- Turns a servo's swing into the stroke of a pin that drops a bait line under a drone.
- Datum: the servo's shaft axis.
- Servo: 25-tooth spline, 5.9 mm across, 2.7 mm of it in reach. An M3 screw with a 7 mm washer holds the part on. The servo turns 60° and stalls at 1.18 N m.
- Pin: needs 10 mm of stroke. A flat link pulls it; the link turns on a shoulder screw with an M2 thread 3 mm long.
- Drawing the pin takes 35 N with the line snagged. The part must also survive a stall.
- Salt water; 3,000 a year.

A swing of 60 degrees, shared evenly about the middle, gives a stroke equal to the crank: 2 x 10 x sin 30° = 10 mm. So the pivot stands 10 mm from the shaft. There 35 N needs at most 0.35 N m, under a third of the stall torque.

At stall the link sees up to 136 N, at the ends of the swing. The teeth carry 1.18 N m at a radius of 2.9 mm, about 400 N over 17 mm² of tooth, or 24 MPa. Aluminium 6061-T6 bears that with a wide margin.

The horn is flat, so I cut it by laser from 3.04 mm sheet, broach the spline and tap the M2 hole. That thickness covers the whole spline and gives the pivot screw its full 3 mm of thread.

Left bare, the horn misses the need for salt water: the servo's shaft and the screws are stainless steel, and wet with salt they eat the aluminium they touch, where the teeth are only 0.25 mm deep. So I have it anodised 10 µm thick after tapping. About half of that stands proud of the metal, which the 0.02 mm of play round the spline allows. Fitting can scratch the coating, so the horn goes on with waterproof grease in the spline, and the pivot screw goes in with threadlocker of a grade that cures on passive metals. Both keep the salt water out.

The outline is a hub of R5.5, wide enough to back the washer, and a tip of R3.2, joined by straight tangents. Just outside the spline the arm is 9.9 mm wide, and a stall bends it to only about 17 MPa.

The model, in CadQuery:

```python
"""Servo horn, 6061-T6. Sizes are before anodising, 0.01 mm thick, which follows tapping."""

import math
import cadquery as cq

SPLINE_D, SPLINE_TEETH = 5.9, 25  # 25T servo spline
CRANK = 10
HORN_T = 3.04


def polar(radius, angle):
    return cq.Vector(radius * math.cos(math.radians(angle)), radius * math.sin(math.radians(angle)))


def spline_points(grow=0):
    return [polar(SPLINE_D / 2 + grow - 0.25 * (k % 2), k * 180 / SPLINE_TEETH) for k in range(2 * SPLINE_TEETH)]


HORN_HUB_R = 5.5
HORN_TIP_R = 3.2
HORN_LEAN = math.degrees(math.acos((HORN_HUB_R - HORN_TIP_R) / CRANK))

lean, tip = HORN_LEAN, cq.Vector(CRANK, 0)
horn = (
    cq.Workplane("XY")
    .moveTo(*polar(HORN_HUB_R, lean).toTuple()[:2])
    .threePointArc((-HORN_HUB_R, 0), polar(HORN_HUB_R, -lean))
    .lineTo(*(tip + polar(HORN_TIP_R, -lean)).toTuple()[:2])
    .threePointArc((CRANK + HORN_TIP_R, 0), tip + polar(HORN_TIP_R, lean))
    .close()
    .polyline(spline_points(0.02))
    .close()
    .moveTo(CRANK, 0)
    .circle(1)
    .extrude(HORN_T)
)

result = horn
```
